- Carries the outer seal of a robot's elbow bearing and keeps grease in and cardboard dust out.
- Datum: the outer face of the bearing lug. It has a recess 170 mm across and 5 mm deep, and eight M6 threads, 14 mm deep, on a 186 mm circle.
- The bearing's inner ring ends 6 mm below that face and must not be touched.
- Seal: 125 x 150 x 12 mm. It runs on a 125 mm steel surface, concentric with the recess.
- On one side another link's hub turns 20 mm outside the lug's face. When the forearm is fully lowered, a rod also comes over the ring's rim there, 19 mm outside that face.
- The ring carries no bearing load.
- 200 a year.

Only the seal loads this ring, so it can be aluminium, anodised against the hall's air. What matters is that the seal runs true to the shaft. The 150 mm seat is therefore turned with the spigot as its datum.

The spigot is 169.9 mm across and 4 mm long. It centres in the 170 mm recess with 0.1 mm of play and stays 2 mm clear of the bearing's inner ring. Behind the seat the bore narrows to 140 mm, a shoulder on which the seal stops when it is pressed in.

The flange is 208 mm across and 12 mm thick, so it holds the seal's full width and leaves 8 mm to the hub that turns outside and 7 mm to the rod. Counterbores 6.5 mm deep sink the M6 heads below the surface, with 5.5 mm of metal left under them.

The model, in CadQuery:

```python
"""Elbow ring. z = 0 is the spigot's inner end, and z points out of the lug, whose outer face lies at z = 4."""

import cadquery as cq

PLAY = 0.1
LEAD = 0.5
SPIGOT_R = (170 - PLAY) / 2
FLANGE_R = 208 / 2
BORE_R = 140 / 2
RECESS_R = 150 / 2
STEP = 4
LENGTH = 16

ring = (
    cq.Workplane("XZ")
    .polyline([
        (SPIGOT_R - LEAD, 0),
        (SPIGOT_R, LEAD),
        (SPIGOT_R, STEP),
        (FLANGE_R - LEAD, STEP),
        (FLANGE_R, STEP + LEAD),
        (FLANGE_R, LENGTH - LEAD),
        (FLANGE_R - LEAD, LENGTH),
        (RECESS_R + LEAD, LENGTH),
        (RECESS_R, LENGTH - LEAD),
        (RECESS_R, STEP),
        (BORE_R + LEAD, STEP),
        (BORE_R, STEP - LEAD),
        (BORE_R, LEAD),
        (BORE_R + LEAD, 0),
    ])
    .close()
    .revolve(360, (0, 0, 0), (0, 1, 0))
)

ring = (
    ring.faces(">Z")
    .workplane(origin=(0, 0, LENGTH))
    .polarArray(93, 0, 360, 8)
    .cboreHole(6.6, 11, 6.5)
)

result = ring
```
